We need the lower centre plate of a small quadcopter; 1,500 a year, as light as you can make it. Datum is the craft's centre, y toward the nose.

Four arms, 12 mm wide, lie on top at 45° to y. Each has M3 bolts 21.6 and 42 mm from the centre. Underneath hangs a battery 38 mm wide and 90 mm long, centred at y = 18.5, in two straps 16 mm wide and 1.2 mm thick at y = 0 and y = 48. They pass up through the plate close beside the battery.

Three brackets, 34 mm wide, have M3 bolts at x = ±11 and y = −60.2, −34.8 and 71.8. Their feet reach from y = −67.5 to y = 76. Small 2.5 mm ties hold a 10 mm capacitor at y = −41.5, a 14 mm wide loop at y = 60.5 and a lead near each side edge at y = −9.4.

In a crash the battery pushes the front bracket forward with 155 N, 5.5 mm below the plate.

The plate is flat, light and full of holes, so I rout it from 2 mm carbon and epoxy sheet of at least 450 MPa in bending. No mould is needed.

The crash load sits 6.5 mm below mid-thickness. Across the 36 mm spine, less two 3.2 mm holes, that gives 155 × 6.5 / (29.6 × 2² / 6) = 51 MPa.

The outline follows the loads. A body 52 mm wide holds the strap slots and leaves 4.9 mm of carbon outside them. A 36 mm spine runs on to the outer brackets, and four 14 mm lobes reach 48 mm out under the arms, past the outer bolts.

The strap slots are 3 mm wide at x = ±19.6, so the straps rise close beside the battery. The front pair is 18 mm long. The middle pair is 23.5 mm long, because the lead ties at y = −9.4 share it. Four small slots take the other ties. Inside corners are rounded for the cutter.

CAD program (build123d, mm):

```python
"""Deck."""

from math import cos, radians, sin
from build123d import *

BOLT_HOLE = 3.2  # M3 clearance
ARM_ANGLES = (-45, 45, 135, 225)
ROOT_BOLT_R = 42
PLATE_T, LOBE_R, LOBE_W, PLATE_BLEND = 2, 48, 14, 3
DECK_W, DECK_TAIL, DECK_NOSE, SPINE_W = 52, 26, 61, 36  # a narrower spine runs on to the brackets
STRAP_SLOT_W, STRAP_SLOT_L, TIE_SLOT = 3, (23.5, 18), (2.5, 4)  # the middle strap's slots also take the deck ties
STACK = 30.5
STACK_HOLES = tuple((sx * STACK / 2, sy * STACK / 2) for sx, sy in ((1, -1), (1, 1), (-1, 1), (-1, -1)))
PACK = (38, 90, 27)
PACK_Y = 18.5
STRAP_T = 1.2
STRAP_Y = (0, 48)
FLANGE_T = 2.5
PLUG_Y = -70
CAPACITOR_D = 10
CAPACITOR_TIE_Y = -41.5
BRACKET_FOOT = 11.5
BRACKET_BOLT = (11, 7.3)
PACK_PLAY = 1
PACK_TAIL, PACK_NOSE = PACK_Y - PACK[1] / 2, PACK_Y + PACK[1] / 2
BRACKETS = ((PLUG_Y + FLANGE_T, 1), (PACK_TAIL - PACK_PLAY, -1), (PACK_NOSE + PACK_PLAY, 1))  # each one's face, and the way its foot points
BRACKET_HOLES = tuple((side * BRACKET_BOLT[0], y + foot * BRACKET_BOLT[1]) for y, foot in BRACKETS for side in (-1, 1))
TIE_T = 1
NOSE_TIE_W, NOSE_TIE_Y = 14, 60.5  # holds the receiver's lead down on the deck


def polar(r, angle):
    return r * cos(radians(angle)), r * sin(radians(angle))


def plate_holes():
    return [*STACK_HOLES, *(polar(ROOT_BOLT_R, a) for a in ARM_ANGLES)]


def plate_plan(*rectangles):
    """Rectangles, each by its width, tail and nose, with a lobe along each arm."""
    with BuildSketch() as plan:
        for width, tail, nose in rectangles:
            with Locations((0, (nose - tail) / 2)):
                Rectangle(width, tail + nose)
        for angle in ARM_ANGLES[:2]:
            SlotOverall(2 * LOBE_R, LOBE_W, rotation=angle)
        on_sides = lambda v: any(min(abs(abs(v.X) - width / 2), abs(v.Y + tail), abs(v.Y - nose)) < 0.01 for width, tail, nose in rectangles)
        fillet([v for v in plan.vertices() if on_sides(v)], PLATE_BLEND)
    return plan.sketch


tie_slots = [(side * (width + TIE_T) / 2, y) for width, y in ((CAPACITOR_D, CAPACITOR_TIE_Y), (NOSE_TIE_W, NOSE_TIE_Y)) for side in (-1, 1)]
with BuildPart() as deck:
    with BuildSketch():
        add(plate_plan((DECK_W, DECK_TAIL, DECK_NOSE), (SPINE_W, -BRACKETS[0][0], BRACKETS[-1][0] + BRACKET_FOOT)))
        for y, length in zip(STRAP_Y, STRAP_SLOT_L):
            with Locations(*[(side * (PACK[0] + STRAP_T) / 2, y) for side in (-1, 1)]):
                RectangleRounded(STRAP_SLOT_W, length, 1.2, mode=Mode.SUBTRACT)
        with Locations(*tie_slots):
            RectangleRounded(*TIE_SLOT, 1.1, mode=Mode.SUBTRACT)
    extrude(amount=PLATE_T)
    with Locations(*plate_holes(), *BRACKET_HOLES):
        Hole(BOLT_HOLE / 2)

result = deck.part
```
